Closing the underside of a small quadcopter, this part ties six standoffs together and holds two propeller guards up against their collars. Measured from its middle, with x aft, M3 screws pass up into the standoffs at (±52, ±5) and (0, ±50.5) mm and into the guards at (0, ±74.5). A video transmitter sits on top on M2 screws, on a 25.5 or 20 mm square, and a 2.2 mm tapping screw at (-31.5, 0) holds a buzzer. The propellers blow down through 93 mm ducts centred at (±52.5, ±55), which should stay open. It shares a 50 N sideways knock on a guard, and lands a 661 g aircraft. The yearly need is 3,000.

The plate has to reach eight M3 screws without standing in four columns of air. Its outline is therefore a cross whose inner corners are arcs of 46.5 mm radius, almost concentric with the ducts, so the metal ends where the bore begins. It spans 111.4 mm along the aircraft and 156.8 mm across.

Thrust doesn't pass through this plate as bending, so 2 mm of aluminium 7075-T6 is enough. A knock loads it mostly in its own plane, where a flat sheet is stiff. Windows, a 21 mm hexagon in the middle and slots under the guards lighten it. Every feature goes straight through, so laser cutting gives the whole shape from flat sheet with no tooling. Holes are 3.2 mm for M3 and 2.1 mm for M2.

The model, in CadQuery:

```python
"""Bottom plate."""

import math
import cadquery as cq

BOTTOM_T = 2
POST_X, POST_Y, SIDE_POST_Y = 52, 5, 50.5
TIP_Y = 74.5  # the screws that keep each guard on the bottom plate
STACK_PITCH, SMALL_STACK_PITCH = 25.5, 20  # standard flight-stack squares, M2
M2_CLEAR = 2.1
M3_CLEAR = 3.2
QUARTERS = [(-1, -1), (-1, 1), (1, 1), (1, -1)]
POSTS = [(i * POST_X, j * POST_Y) for i, j in QUARTERS] + [(0, -SIDE_POST_Y), (0, SIDE_POST_Y)]
TIPS = [(0, -TIP_Y), (0, TIP_Y)]
STACK = [(i * STACK_PITCH / 2, j * STACK_PITCH / 2) for i, j in QUARTERS]
SMALL_STACK = [(i * SMALL_STACK_PITCH / 2, j * SMALL_STACK_PITCH / 2) for i, j in QUARTERS]
SLOT_R = 1
BOTTOM_EDGE = [(55.7, 8.3, 2), (5.8, 8.3, 46.5), (5.8, 57, 20), (4.4, 78.4, 3)]
BOTTOM_SIDE_WINDOW = [(0, 39, 1), (4.5, 28, 20), (11.5, 18, 1), (3.2, 18, 1), (2.4, 21.6, 2.2)]
BOTTOM_END_WINDOW = [(16, 2.3, 1), (24, 2.3, 1), (24, 7, 1.5), (16, 12.8, 1)]
BOTTOM_NOSE_WINDOW = [(-33, 0, 1), (-38.5, 3, 1), (-38.5, -3, 1)]
BOTTOM_HEX_AF, LUG_Y = 21, 19
BOTTOM_SLOTS = [(0, 62.5, 5.5, 15), (44, 0, 7, 9)]  # x, y, width and length; they lighten the plate under the guards
DRAIN_X, DRAIN_D = 32.5, 9
HOLDER_SCREW_X = -31.5


def outline(corners):
    """A plate-thick body through corners (x, y, radius)."""
    points = [c[:2] for c in corners]
    face = cq.Sketch().polygon(points + points[:1])
    for x, y, radius in corners:
        face = face.reset().vertices(cq.selectors.NearestToPointSelector((x, y, 0))).fillet(radius)
    return cq.Workplane("XY").placeSketch(face.reset()).extrude(BOTTOM_T)


def across_x(corners):
    """The corners and their mirror image in the x axis."""
    return corners + [(x, -y, r) for x, y, r in reversed(corners) if y]


def across_y(corners):
    """The corners and their mirror image in the y axis."""
    return corners + [(-x, y, r) for x, y, r in reversed(corners) if x]


def flipped(corners, i=1, j=1):
    return [(i * x, j * y, r) for x, y, r in corners]


BOTTOM_PLATE_HOLES = {
    M2_CLEAR: STACK + SMALL_STACK + [(0, -LUG_Y), (0, LUG_Y)],
    2.4: [(HOLDER_SCREW_X, 0)],
    M3_CLEAR: POSTS + TIPS,
    DRAIN_D: [(DRAIN_X, 0)],
}

plate = outline(across_x(across_y(BOTTOM_EDGE)))
for j in (-1, 1):
    plate = plate.cut(outline(flipped(across_y(BOTTOM_SIDE_WINDOW), j=j)))
for i, j in QUARTERS:
    plate = plate.cut(outline(flipped(BOTTOM_END_WINDOW, i, j)))
plate = plate.cut(outline(BOTTOM_NOSE_WINDOW))
plate = plate.cut(
    cq.Workplane("XY")
    .polygon(6, 2 * BOTTOM_HEX_AF / math.sqrt(3))
    .extrude(BOTTOM_T)
    .edges("|Z")
    .fillet(SLOT_R)
)
for x, y, width, length in BOTTOM_SLOTS:
    slot = cq.Workplane("XY").rect(width, length).extrude(BOTTOM_T).edges("|Z").fillet(2 * SLOT_R)
    plate = plate.cut(slot.translate((x, y, 0))).cut(slot.translate((-x, -y, 0)))

for d, places in BOTTOM_PLATE_HOLES.items():
    plate = plate.faces(">Z").workplane(origin=(0, 0, 0)).pushPoints(places).hole(d)

result = plate
```
